At the front of a show carriage, each of the two side rails ends in an upright box mouth, 25 mm fore and aft by 50 mm across inside. We need the ornament that grows out of it, sweeps back and curls up under the footboard. It also holds up the footboard's front. A flat bearer 50 mm wide must lie on it, its underside rising forward at 33 degrees through a point 316 mm behind and 183 mm above the middle of the mouth. The bearer needs at least 100 mm of contact from there down the slope. People on the board press down with up to 2 kN, as far as 430 mm behind the mouth. Below the board, from 300 mm behind the mouth, there is free room to 200 mm under the mouth's level. It stands outdoors within reach of visitors. Six a year.

The mouth sets the section: solid steel bar of 25 x 50 mm fills it and is welded in after 25 mm of lap. As a lone cantilever it sees 2 kN x 430 mm over 5,208 mm³, about 165 MPa, against 235 for S235.

For six a year I have the bar rolled cold and its tightest curls bent hot, so the line is a chain of straights and true arcs. It rises 30 mm, then turns back through 123 degrees at 200 mm radius, which leaves it on the 33 degree slope. A 140 mm straight follows as the seat for the bearer. Only after that does the curl begin, with radii of 140, 90, 62, 48 and 40 mm. Each arc is tighter than the last, so the turns never touch. The curl's lowest face is 123 mm below the mouth, inside the free room. It is painted after welding.

CAD program (CadQuery, mm):

```python
"""Horn scroll: x forward, y up, with the middle of the rail's mouth at (HORN_X, HORN_TOP, 0)."""

import math

import cadquery as cq

SCROLL_BAR = (25, 50)
HORN_X = 2282
HORN_TOP = 850
SCROLL_LAP = 25
FOOT_SLOPE = 33
SCROLL_LEAD = 30
HORN_R = 200
HORN_BENDS = [SCROLL_LEAD, (HORN_R, 90 + FOOT_SLOPE), 140, (140, 57), (90, 90), (62, 90), (48, 90), (40, 80)]


def scroll(start, heading, ahead):
    """Straights and bends that run from start along heading."""
    line = cq.Workplane("XY").moveTo(*start)
    for step in ahead:
        if isinstance(step, tuple):
            radius, turn = step
            chord = 2 * radius * math.sin(math.radians(turn / 2))
            way = math.radians(heading + turn / 2)
            line = line.tangentArcPoint((chord * math.cos(way), chord * math.sin(way)))
            heading += turn
        else:
            line = line.polarLine(step, heading)
    return line.wire()


HORN_LINE = scroll((HORN_X, HORN_TOP - SCROLL_LAP), 90, HORN_BENDS)

width, height = SCROLL_BAR
result = (
    cq.Workplane("ZX", origin=(HORN_X, HORN_TOP - SCROLL_LAP, 0))
    .rect(height, width)
    .sweep(HORN_LINE, transition="transformed")
)
```
